A suction head needs an arm that holds its vacuum block away from the base disc. Use the post's centre line, with zero at the disc.

The disc offers a round seat of 57 mm and two 5.5 mm holes at x = ±7.5 mm. Its M5 screws reach 10 mm beyond the seat. Four M4 screw heads, 7 mm across and 4 mm high, stand on the seat at x = -6 and 28 mm, y = ±17 mm.

The vacuum block is 14 mm thick. Its rear face lies at y = 3 mm, and it covers x from 3 to 29 mm and heights from 62 to 107 mm. There its wider foot starts, and the foot must rest squarely on the post's end. The block has two 4.5 mm holes at x = 9 mm, 79 and 99 mm up; their M4 screws stick out 6 mm behind it. An air fitting and a relief valve, up to 10 mm across, stick out of its side from x = 3 to -17 mm, at y = -4 mm, 71 and 88 mm up.

In a collision about 95 N pushes sideways, 160 mm from the disc. The seat's centre lies at x = 11 mm. 4,000 a year.

Flat bar of 30 × 20 mm already has the section, so the post is sawn to length and only its ends and one lap are milled. It fits the disc's round seat with its far corners 27.9 mm from the seat's centre. Two M5 threads, 12 mm deep, take the disc's screws.

The upper part is cut back to a tongue 7 mm thick, whose face lies at y = 3 mm against the block. M4 threads run right through it and hold the screws over 6 mm.

Two faces can't both seat the block lengthwise. The post's end at 107 mm does it, and the lap's shoulder stays 0.3 mm clear of the block's lower end.

The tongue is the weak section: 95 N × 98 mm on 30 × 7 mm gives 38 MPa, far below what 6061-T6 bears. The edges are tumbled before anodising.

The part in FreeCAD (millimetres):

```python
"""Tool post.

z runs from the robot's tool face, so the disc's seat lies at z = 55. x = 0 is the seat's centre; the post's centre line lies at x = -11.
"""

import math
import FreeCAD as App
import Part
from FreeCAD import Vector

PITCH = {2.5: 0.45, 3: 0.5, 4: 0.7, 5: 0.8, 6: 1}
SPOOL_H = 39
DISC_T = 8
DISC_HUB_H = 8
POST_X, POST_W, POST_T, POST_STEP, POST_END = -11, 30, 20, 117, 162
LAP_RELIEF = 0.3  # the lap's shoulder stands clear of the block, whose foot seats on the post's end
BLOCK_T = 14
BLOCK_SCREWS = ((-2, 134), (-2, 154))


def tan(degrees):
    return math.tan(math.radians(degrees))


POST_Z = SPOOL_H + DISC_T + DISC_HUB_H


def tapped(d, depth):
    """The room of a blind thread, drilled three pitches deeper."""
    core, floor = (d - PITCH[d]) / 2, depth + 3 * PITCH[d]
    thread = Part.makeCylinder(d / 2, depth)
    drill = Part.makeCylinder(core, floor - depth, Vector(0, 0, depth))
    tip = Part.makeCone(core, 0, core / tan(70), Vector(0, 0, floor))
    return thread.multiFuse([drill, tip]).removeSplitter()


def post_screws():
    return [(POST_X + side * POST_W / 4, 0) for side in (1, -1)]


post = Part.makeBox(POST_W, POST_T, POST_END - POST_Z, Vector(POST_X - POST_W / 2, -POST_T / 2, POST_Z))

# lap for the vacuum block
lap = Part.makeBox(
    POST_W, POST_T, POST_END,
    Vector(POST_X - POST_W / 2, BLOCK_T / 2 - 4 - POST_T, POST_STEP - LAP_RELIEF),
)
post = post.cut(lap)

for x, y in post_screws():
    post = post.cut(tapped(5, 12).translated(Vector(x, y, POST_Z)))
for x, z in BLOCK_SCREWS:
    post = post.cut(Part.makeCylinder(2, 2 * POST_T, Vector(x, -POST_T, z), Vector(0, 1, 0)))

result = post.removeSplitter()
Part.show(result)
```
